Each seam of a robot arm's large modules has eight countersunk M4 screws round it, which need a cover against coolant splashes that a fitter can take off and put back by hand. The screws lie 0.2 mm under a cylindrical seat 114 mm across and 13.5 mm wide, with a shoulder of 117 mm diameter on one side and, on the other, a plastic sliding ring at three seams and a 116 mm shoulder at two. The outside may not pass 121 mm, and at five seams per arm 500 are needed a year.

Screws or clips would only add more to undo, so the cover holds by its own stretch. A plain ring of EPDM does this, and it stands oil-free water-based coolant and weather; oil, neat or in an emulsion, would swell it.

Its free bore is 112.8 mm against the 114 mm seat, a stretch of 1.1%. That keeps it snug all round, yet a fitter can lift an edge and roll it off. How well it seals at that stretch has to be tested.

The width is the seat's full 13.5 mm, so its neighbours on both sides keep it from wandering off the screws. The section is 2.1 mm thick. Stretched on, the band is about 118.2 mm across: it stands some 0.6 mm proud of the shoulder, where a finger can catch it, and stays inside the 121 mm limit.

A rectangular ring is the simplest cavity there is, and one cheap mould covers all five seams.

The model, in OpenSCAD:

```openscad
// Large band.

$fn = 192;

BAND_T = 1.5;
BAND_GRIP = 0.6;
seat_r = 57;
seat_l = 10.5;
flange = 3;

eps = 0.01;

module ring(inner, outer, z0, z1) {
    translate([0, 0, z0])
        difference() {
            cylinder(r = outer, h = z1 - z0);
            translate([0, 0, -eps])
                cylinder(r = inner, h = z1 - z0 + 2 * eps);
        }
}

// Stretched over the seam screws.
module band() {
    ring(seat_r - BAND_GRIP, seat_r + BAND_T, -seat_l, flange);
}

band();
```
